This toothed wheel drives a rubber track by the bare steel bars in its middle. The bars are 72 mm apart along the cords, which wrap the wheel at 114.6 mm radius. Each bar has a 14 mm radius, centred 4 mm inside the cords, and the windows between bars are 24 mm wide and 40 mm long. The wheel is carried by a hub with a 61.96 mm pilot and a 102 mm flange, which has six M10 threads on an 82 mm circle. Peak drive is 410 N m either way, and a stone in the track can pull the wheel with 13 kN. Sand and grit grind at every contact. Two go on each chassis, 2,000 a year.

Ten bars fit round the wheel, since 2π x 114.6 / 72 = 10, so it has ten teeth. Peak pull is only 410 / 0.1146 = 3.6 kN. Grit decides the material: 450 HB wear steel, laser-cut from flat plate with the tooth form finished in the same cut.

A 20 mm thickness leaves 2 mm each side in the 24 mm windows. Each gullet is a 14.05 mm radius seat that matches the bar, and the flanks open at 35° so that a bar can enter and leave without jamming. The tips end at 238 mm diameter, with 4 mm corner radii so they don't cut the rubber.

The 62 mm bore is milled to size after the laser, because the pilot must carry the 13 kN pull. Six 11 mm holes pass the M10 screws. Five 26 mm windows lie beneath alternate teeth.

The part in FreeCAD (millimetres):

```python
"""Sprocket."""

import math
import FreeCAD as App
import Part
from FreeCAD import Vector

PITCH = 72
CORE_BAR_R, CORE_BAR_DEPTH = 14, 4  # the bare middle of each steel core, which the sprocket drives
TEETH, SPROCKET_T, SPROCKET_D, SPROCKET_FLANK, SPROCKET_TIP_R = 10, 20, 238, 35, 4
SPROCKET_WINDOWS, SPROCKET_WINDOW_D, SPROCKET_WINDOW_PCD = 5, 26, 146
HUB_D = 62
HUB_PCD = 82
HUB_SCREWS = 6
CLEAR = {6: 6.6, 8: 9, 10: 11}
CORD_R = PITCH * TEETH / math.tau


def ring_of(count, pcd, start=0.0):
    return [(pcd / 2 * math.cos(a), pcd / 2 * math.sin(a)) for a in (math.radians(start + 360 * k / count) for k in range(count))]


HUB_HOLES = ring_of(HUB_SCREWS, HUB_PCD, 180 / HUB_SCREWS)

seat, flank = CORE_BAR_R + 0.05, math.radians(SPROCKET_FLANK)
touch = (-seat * math.sin(flank), seat * math.cos(flank))
mouth = (seat, touch[1] + (seat - touch[0]) * math.tan(flank))

z0 = -SPROCKET_T / 2
upper, lower = Vector(touch[0], touch[1], z0), Vector(touch[0], -touch[1], z0)
mouth_upper, mouth_lower = Vector(mouth[0], mouth[1], z0), Vector(mouth[0], -mouth[1], z0)
gap = Part.Face(Part.Wire([
    Part.Arc(upper, Vector(-seat, 0, z0), lower).toShape(),
    Part.LineSegment(lower, mouth_lower).toShape(),
    Part.LineSegment(mouth_lower, mouth_upper).toShape(),
    Part.LineSegment(mouth_upper, upper).toShape(),
])).extrude(Vector(0, 0, SPROCKET_T))
gap.translate(Vector(CORD_R - CORE_BAR_DEPTH, 0, 0))

sprocket = Part.makeCylinder(SPROCKET_D / 2, SPROCKET_T, Vector(0, 0, z0))
sprocket = sprocket.cut([gap.rotated(Vector(0, 0, 0), Vector(0, 0, 1), 360 * k / TEETH) for k in range(TEETH)])

tips = [
    e for e in sprocket.Edges
    if abs(e.CenterOfMass.z) < 0.01 and math.hypot(e.CenterOfMass.x, e.CenterOfMass.y) > SPROCKET_D / 2 - 0.01
]
sprocket = sprocket.makeFillet(SPROCKET_TIP_R, tips)

holes = [Part.makeCylinder(HUB_D / 2, SPROCKET_T, Vector(0, 0, z0))]
holes += [Part.makeCylinder(CLEAR[10] / 2, SPROCKET_T, Vector(x, y, z0)) for x, y in HUB_HOLES]
holes += [
    Part.makeCylinder(SPROCKET_WINDOW_D / 2, SPROCKET_T, Vector(x, y, z0))
    for x, y in ring_of(SPROCKET_WINDOWS, SPROCKET_WINDOW_PCD, 180 / TEETH)
]

result = sprocket.cut(holes)
Part.show(result)
```
